This part screws a solenoid's pressure tube into a valve body and is also the fixed pole that attracts the armature. z = 0 is its seat on the body, positive outward.

In the body, an M20 x 1 thread runs from z = -9.5 to -2.5. An O-ring 18 x 2 seals in a taper that opens to 21.7 mm at the face. A star washer, 14.5 mm across, lies from z = -11 to -10 and lifts 2.6 mm. Its spring, 10 mm outside, needs a seat at z = 7. A 5 mm push pin passes through with oil around it.

The armature is 15.85 mm in diameter, and 15.95 mm over its non-magnetic plating. Its face rests at z = 25.6 and travels 2.6 mm inward, with a 0.1 mm shim on it. The coil, bore 20.2, bears on this part at z = 3 inside a 28.2 mm recess. A non-magnetic ring, 20 outside and 16 inside, is brazed to the outer end and will be cut to suit.

Tank oil at 160 bar pushes the tube out with about 6 kN. We need 40,000 a year.

It must carry flux, a thread and a braze, so I use S235 mild steel, turned from 24 mm hexagon bar. The bar's flats stay on a 3 mm collar, which seats on the body, takes the spanner and carries the coil. Its corners measure 27.7 mm, inside the 28.2 mm recess.

Below the collar an 18 mm neck, 2.5 mm long, holds the O-ring. The threaded nose is bored to 15.8 mm as far as z = -6.8, so the lifted washer keeps 0.6 mm of room. A 10.5 mm bore with a 1.5 mm lead guides the spring to its seat at z = 7, and a 6 mm hole lets oil pass the push pin. At the neck, 6 kN on 168 mm² is 36 MPa.

The pole face lies at z = 22.9: armature travel plus shim. Around it stands a rim 2.7 mm high, coned outside. It takes flux from the armature's edge early and so evens the pull over the stroke. The same cone is the brazing face.

The model, in OpenSCAD:

```openscad
// Pole piece. z = 0 is the collar's seat on the body.

$fn = 96;

BODY_L = 65;
FACE_AT = BODY_L / 2;
SEAT_AT = 21.5;
TUBE_D = 20;
TUBE_RING = [18, 2];
TUBE_SEAT_L = 2.5;
STROKE = 2.6;
STEM_AT = 30;
STAR_T = 1;
SPRING_L = 17;
SPRING_AT = SEAT_AT + STAR_T;
TUBE_BORE = 16;
NOSE_AT = 22.3;
// the hexagonal collar takes the spanner
COLLAR_AF = 24;
COLLAR_T = 3;
STAR_ROOM_D = 15.8;
STAR_ROOM_AT = 25.7;
SPRING_ROOM_D = 10.5;
SPRING_LEAD = 1.5;
PUSH_L = 28;
PUSH_BORE = 6;
POLE_AT = STEM_AT + PUSH_L - STROKE;
// the pole's tapered rim evens the pull over the stroke
CUP_DEPTH = 2.7;
SCARF_L = 2;
SCARF_LAND = 0.3;
RING_AT = POLE_AT + CUP_DEPTH - SCARF_L;
THREAD_LEAD = 0.7;
eps = 0.01;

nose = NOSE_AT - FACE_AT;
ring = RING_AT - FACE_AT;
pole_face = POLE_AT - FACE_AT;
star_floor = STAR_ROOM_AT - FACE_AT;
spring_floor = SPRING_AT + SPRING_L - FACE_AT;

// The brazed cone joint of the core tube, from the outside at z to the bore.
function scarf(z) = [
    [TUBE_D / 2, z],
    [TUBE_D / 2 - SCARF_LAND, z],
    [TUBE_BORE / 2 + SCARF_LAND, z + SCARF_L],
    [TUBE_BORE / 2, z + SCARF_L]
];

// The turned outside, from the threaded nose to the cupped pole face.
module body() {
    rotate_extrude()
        polygon(concat(
            [
                [0, nose],
                [TUBE_D / 2 - THREAD_LEAD, nose],
                [TUBE_D / 2, nose + THREAD_LEAD],
                [TUBE_D / 2, -TUBE_SEAT_L],
                [TUBE_RING[0] / 2, -TUBE_SEAT_L],
                [TUBE_RING[0] / 2, 0],
                [TUBE_D / 2, 0]
            ],
            scarf(ring),
            [[TUBE_BORE / 2, pole_face], [0, pole_face]]
        ));
}

module collar() {
    cylinder(d = COLLAR_AF / cos(30), h = COLLAR_T, $fn = 6);
}

// The rooms for the star and the spring, and the push pin's bore.
module bore() {
    rotate_extrude()
        polygon([
            [0, nose - eps],
            [STAR_ROOM_D / 2, nose - eps],
            [STAR_ROOM_D / 2, star_floor],
            [SPRING_ROOM_D / 2 + SPRING_LEAD, star_floor],
            [SPRING_ROOM_D / 2, star_floor + SPRING_LEAD],
            [SPRING_ROOM_D / 2, spring_floor],
            [PUSH_BORE / 2, spring_floor],
            [PUSH_BORE / 2, ring],
            [0, ring]
        ]);
}

difference() {
    union() {
        body();
        collar();
    }
    bore();
}
```
